- Purpose: keep the two arms that carry a robot's mouth servos at a fixed distance.
- Datum: middle of the face.
- Each arm ends in a flat flange, 10 mm high and 2 mm thick, facing forward, with a 3.2 mm hole for an M3 screw 45 mm from the middle.
- On the same flanges, other bars begin 49 mm from the middle and run outward at the same height.
- The arms reach 56 mm forward of their mounting and are only 2 mm thick sideways. They stand 35.5 to 37.5 mm from the middle, and turn outward into the flanges with a bend of 4 mm outside radius.
- Loads: lips pull the arms together with about 1 N; a stalled servo twists an arm with 0.13 N m.
- Laboratories may hang small things between the arms, with M3 screws at 10 mm spacing.
- 10 a year.

Alone, a stalled servo would push the end of an arm sideways by 130 N mm x (56 mm)² / (2 x 467 000 N mm²) = 0.4 mm. A link between the two arms makes them share it.

The loads are small, so a flat 10 x 2 mm strip of 5052 aluminium is enough. It matches the flanges' height, is laser-cut, and is tumbled to take off the edges. It is 97.2 mm long and ends 0.4 mm short of the bars that begin at 49 mm, so nothing has to be filed to fit.

Ten 3.2 mm holes run at 10 mm pitch from end to end. The outer two take the arms' screws, and the six within 25 mm of the middle are free for the laboratory. The two at 35 mm stay empty: they lie in front of the arms' bends, and an M3 nut behind them, 5.5 mm across, would reach out to 37.75 mm, where the arm begins at 35.5 mm.

CAD program (build123d, mm):

```python
"""Mouth tie."""

from build123d import *

STRIP_W, STRIP_T, STRIP_PITCH, STRIP_HOLE, STRIP_CORNER = 10, 2, 10, 3.2, 1.5
MOUTH_TIE_HALF = 49
MOUTH_SEAM = 0.4
MOUTH_TIE_X = 45
x0 = MOUTH_SEAM - MOUTH_TIE_HALF
x1 = MOUTH_TIE_HALF - MOUTH_SEAM
holes = range(-MOUTH_TIE_X, MOUTH_TIE_X + 1, STRIP_PITCH)

with BuildPart() as strip:
    with BuildSketch():
        with Locations(((x0 + x1) / 2, 0)):
            RectangleRounded(x1 - x0, STRIP_W, STRIP_CORNER / 3)
        with Locations(*[(x, 0) for x in holes]):
            Circle(STRIP_HOLE / 2, mode=Mode.SUBTRACT)
    extrude(amount=STRIP_T)

result = strip.part
```
